The cover closes the encoder at the back of an 80 mm square motor. Datum: the motor's rear face and shaft axis, seen from behind, y up; heights are from that face.

- Screw heads on the face, 7 mm across and 4 mm high, at (35.5, 21) and its quarter turns. Cover them from behind.
- M3 threads for the cover at (-35.5, 21) and its quarter turns.
- Inside: a board 52 mm across, with wires up to 19 mm high.
- Feedback socket, opening upwards at x = -14.5, y = 49, 14 mm high: 10.4 x 7.4 mm, 4 mm deep, bonded in, with seven wires below. Its plug needs four M2 threads at 16.6 x 8 mm.
- M5 mounting screws on a 90 mm circle at 45° are reached past the cover; heads 8.5 mm.
- Seal: sponge 1.5 mm thick, squeezed by a third; IP67.
- At most 30 mm long; 90 °C; 50,000 a year.

A deep shell with a socket on its side is a moulding: PBT-GF30 V0, with one slide from above that forms the socket's boss, its well and the holes for four brass inserts.

The cover is 26 mm long with a 2.5 mm wall, which leaves 4.5 mm over the wires. The sealing rim winds inside all eight screws, so none of their holes leads indoors. Feet 1 mm high at the M3 screws meet the motor and stop the 1.5 mm sponge at a third of squeeze.

Pockets 9.4 mm high, open to the side, take the motor's screw heads outside the seal. The top one runs on as an arch under the boss. The corners are stepped in to keep the way to the mounting screws free.

The boss is 22.2 mm wide and 13.6 mm long at its top, which leaves 1.3 mm of plastic beside, before and behind the inserts' 3 mm holes. An M2 insert set in hot wants about that much, or the wall may bulge or split; a boss of 21 x 12.6 mm would leave only 0.7 mm beside the holes and 0.8 mm before and behind them. Sideways, the boss still clears the heads of the mounting screws by 1.7 mm. Under the socket's seat the well narrows to a ledge and goes on as a shaft for the wires. Corings in the back and under the lugs keep thick places from sinking.

CAD program (CadQuery, mm):

```python
"""Encoder cover."""

import math
import cadquery as cq

SQUARE = 80
SCOOP = 25.5
RIDGE_R = 3.5
PORT = (35.5, 21)  # screw ports, in a pinwheel round the axis
MOULDED_PLAY = 0.25
COVER_L, COVER_HALF, COVER_WALL, DRAFT = 26, 39.8, 2.5, 1
COVER_SHOULDER, COVER_LEDGE, COVER_STEP = 24.8, 30.4, 15.8
COVER_SLOPE = (29.3, 26)  # where the slope between shoulder and ledge starts and ends
POCKET, POCKET_R, POCKET_H, POCKET_BLEND, LUG_H = (29, 14.5), 5, 9.4, 2, 7.4
SINK, SINK_AT = (7.5, 7), (33, 18.5)  # corings in the rear face
LUG_CORING_D, LUG_CORING = 2.6, (18, 32.6)  # corings under the lugs
GASKET_SEAT = 1
BOSS_AT, BOSS_W, BOSS_L, BOSS_TOP = (-14.5, 14), 22.2, 13.6, 49  # leaves 1.3 of plastic outside the inserts' holes
BOSS_FRONT, BOSS_EAVE, ARCH_TOP = 5, 44, 43
INSERT_PITCH, INSERT_D, INSERT_L = (16.6, 8), 3, 4
SIGNAL_SHROUD = (10.4, 7.4)
SIGNAL_BODY_H = 4


def pinwheel(x, y):
    """A place and its three like, a quarter turn apart."""
    return [(x, y), (-y, x), (-x, -y), (y, -x)]


def lean(height, angle):
    return height * math.tan(math.radians(angle))


def outline(corners, z=GASKET_SEAT):
    """A closed outline through corners (x, y) or (x, y, radius)."""
    points = [cq.Vector(corner[0], corner[1], z) for corner in corners]
    face = cq.Face.makeFromWires(cq.Wire.makePolygon(points, close=True))
    for x, y, radius in (corner for corner in corners if len(corner) > 2 and corner[2]):
        place = cq.Vertex.makeVertex(x, y, z)
        face = face.fillet2D(radius, [min(face.Vertices(), key=place.distance)])
    return face.outerWire()


def drafted(corners, height, angle):
    """A flat outline drawn up along z from the rim, with its walls leaning in."""
    inset, top = lean(height, angle), []
    for i, (x, y, radius) in enumerate(corners):
        x0, y0, _ = corners[i - 1]
        x1, y1, _ = corners[(i + 1) % len(corners)]
        before = cq.Vector(x - x0, y - y0, 0).normalized()
        after = cq.Vector(x1 - x, y1 - y, 0).normalized()
        turn = before.cross(after).z  # positive at outer corners, negative at inner ones
        shift = (after - before) * (inset / turn)
        top.append((x + shift.x, y + shift.y, radius - math.copysign(inset, turn)))
    wires = [outline(corners), outline(top, GASKET_SEAT + height)]
    return cq.Workplane(obj=cq.Solid.makeLoft(wires, True))


def tapered(corners, height):
    """A simple outline extruded from the rim with draft."""
    return cq.Workplane(obj=outline(corners)).toPending().extrude(height, taper=DRAFT)


def turned(shape, quarter):
    return shape.rotate((0, 0, 0), (0, 0, 1), 90 * quarter)


def rounded(width, height, radius, angle=0):
    return cq.Sketch().rect(width, height, angle).vertices().fillet(radius)


def cones(plane, places, start_r, end_r, height):
    """Like cones that start on a plane and run along its normal."""
    cone = cq.Solid.makeCone(start_r, end_r, height)
    return cq.Compound.makeCompound([cone.moved(plane.location * cq.Location((x, y, 0))) for x, y in places])


def four_times(quarter):
    """The corners of an outline from those of its first quarter."""
    return [(*pinwheel(x, y)[k], radius) for k in range(4) for x, y, radius in quarter]


FRONT_SCREWS = pinwheel(-PORT[0], PORT[1])  # the cover's screws, seen from behind
COVER_CORNERS = four_times([
    (COVER_HALF, COVER_SHOULDER, 3), (COVER_SLOPE[0], COVER_SHOULDER, 3), (COVER_SLOPE[1], COVER_LEDGE, 4), (COVER_STEP, COVER_LEDGE, 2.5), (COVER_STEP, COVER_HALF, 2.5),
])
FRONT_PLANE = cq.Plane.named("XY")
BOSS_PLANE = cq.Plane.named("XZ", (BOSS_AT[0], BOSS_TOP, BOSS_AT[1]))  # faces into the boss
BOSS_FOOT = COVER_HALF - 3.3
INSERT_PLACES = [(sx * INSERT_PITCH[0] / 2, sy * INSERT_PITCH[1] / 2) for sx, sy in pinwheel(1, 1)]


def rim_corners(inset):
    """The cover's sealing rim, which runs inside the screws."""
    return four_times([
        (COVER_HALF - inset, POCKET[1] - inset, 1.5), (POCKET[0] - inset, POCKET[1] - inset, POCKET_R + inset), (POCKET[0] - inset, COVER_LEDGE - inset, 7.5 - inset),
        (COVER_STEP - inset, COVER_LEDGE - inset, 2.5 + inset), (COVER_STEP - inset, COVER_HALF - inset, 1.5),
    ])


def cover_room():
    room = drafted(rim_corners(COVER_WALL), COVER_L - COVER_WALL - GASKET_SEAT, DRAFT)
    return room.faces(">Z").edges().fillet(0.8)


def cover_pocket(corners):
    """One pocket, its roof blended round the first corner."""
    corner = cq.Vertex.makeVertex(corners[0][0], corners[0][1], POCKET_H)
    pocket = tapered(corners, POCKET_H - GASKET_SEAT)
    return pocket.faces(">Z").edges().sort(lambda edge: edge.distance(corner))[:3].fillet(POCKET_BLEND)


def cover_pockets():
    """Room for the screw heads on the motor's face; the top one runs on as an arch under the boss."""
    far, high = COVER_HALF + 0.8, COVER_SHOULDER + 2
    pocket = cover_pocket([(*POCKET, POCKET_R), (far, POCKET[1]), (far, high), (POCKET[0], high)])
    pockets = cover_pocket([
        (-POCKET[1], POCKET[0], POCKET_R), (-POCKET[1], ARCH_TOP), (-POCKET[1] - 8, ARCH_TOP),
        (-POCKET[1] - 8, far), (-high, far), (-high, POCKET[0]),
    ])
    for quarter in (0, 2, 3):
        pockets = pockets.union(turned(pocket, quarter))
    coring = (  # a coring beside the well
        cq.Workplane("XY", origin=(-COVER_SHOULDER + 2.9, COVER_HALF - 4, POCKET_H))
        .slot2D(8, 2, 90)
        .extrude(7, taper=DRAFT)
    )
    return pockets.union(coring)


def cover_well():
    """The encoder receptacle's seat, and the shaft under it for the harness."""
    seat = (
        cq.Workplane(BOSS_PLANE)
        .placeSketch(rounded(SIGNAL_SHROUD[0] + MOULDED_PLAY, SIGNAL_SHROUD[1] + MOULDED_PLAY, 1))
        .extrude(SIGNAL_BODY_H, taper=DRAFT)
    )
    shaft = (
        cq.Workplane(BOSS_PLANE)
        .placeSketch(rounded(SIGNAL_SHROUD[0] - 1, SIGNAL_SHROUD[1] - 1, 1))
        .extrude(BOSS_TOP - COVER_SHOULDER, taper=DRAFT)
    )
    return seat.union(shaft)


boss_rear, boss_h = BOSS_AT[1] + BOSS_L / 2, BOSS_TOP - BOSS_FOOT
cover = drafted(COVER_CORNERS, COVER_L - GASKET_SEAT, DRAFT).faces(">Z").edges().fillet(1)

# lugs for the cover's screws
lug = SCOOP - (SQUARE / 2 - COVER_HALF)
lug_body = tapered(
    [(COVER_STEP - 4, COVER_LEDGE - 2), (lug, COVER_LEDGE - 2), (lug, COVER_HALF, RIDGE_R), (COVER_STEP - 4, COVER_HALF)],
    LUG_H - GASKET_SEAT,
)
for quarter in range(4):
    cover = cover.union(turned(lug_body, quarter))

# feet that limit the gasket's squeeze
cover = cover.union(cq.Workplane("XY").pushPoints(FRONT_SCREWS).circle(3.8).extrude(GASKET_SEAT))

# the encoder receptacle's boss
boss = (
    cq.Workplane("ZX", origin=(BOSS_AT[0], BOSS_FOOT, (BOSS_FRONT + boss_rear) / 2))
    .placeSketch(rounded(boss_rear - BOSS_FRONT + 2 * lean(boss_h, DRAFT), BOSS_W + 2 * lean(boss_h, DRAFT), 1.5))
    .extrude(boss_h, taper=DRAFT)
)
eave = [(BOSS_EAVE - 2, BOSS_FRONT - 1), (BOSS_TOP, boss_rear - BOSS_L), (BOSS_TOP, BOSS_FRONT - 1)]
boss = boss.cut(cq.Workplane("YZ").polyline(eave).close().extrude(SQUARE, both=True))
cover = cover.union(boss)

cover = cover.cut(cover_room()).cut(cover_pockets()).cut(cover_well())

cover = cover.cut(cones(BOSS_PLANE, INSERT_PLACES, INSERT_D / 2, INSERT_D / 2 - 0.04, INSERT_L + 1))
# on the solid side their holes run on as corings
cover = cover.cut(cones(BOSS_PLANE, [(x, y) for x, y in INSERT_PLACES if x > 0], 1.2, 1.05, BOSS_TOP - COVER_HALF))
cover = cover.cut(cones(FRONT_PLANE, pinwheel(*LUG_CORING), LUG_CORING_D / 2, LUG_CORING_D / 2 - lean(LUG_H, DRAFT), LUG_H - 2))
cover = cover.cut(cones(FRONT_PLANE, FRONT_SCREWS, 3.4 / 2, 3.4 / 2 + lean(LUG_H, DRAFT), LUG_H))

for quarter, (x, y) in enumerate(pinwheel(*SINK_AT)):  # corings behind the pockets; the top one stops short of the well
    floor = (BOSS_AT[1] + SIGNAL_SHROUD[1] / 2 if quarter == 1 else POCKET_H) + COVER_WALL
    sink = (
        cq.Workplane("XY", origin=(x, y, COVER_L))
        .placeSketch(rounded(*SINK, 1.5, 90 * quarter))
        .extrude(floor - COVER_L, taper=DRAFT)
    )
    cover = cover.cut(sink)

result = cover
```
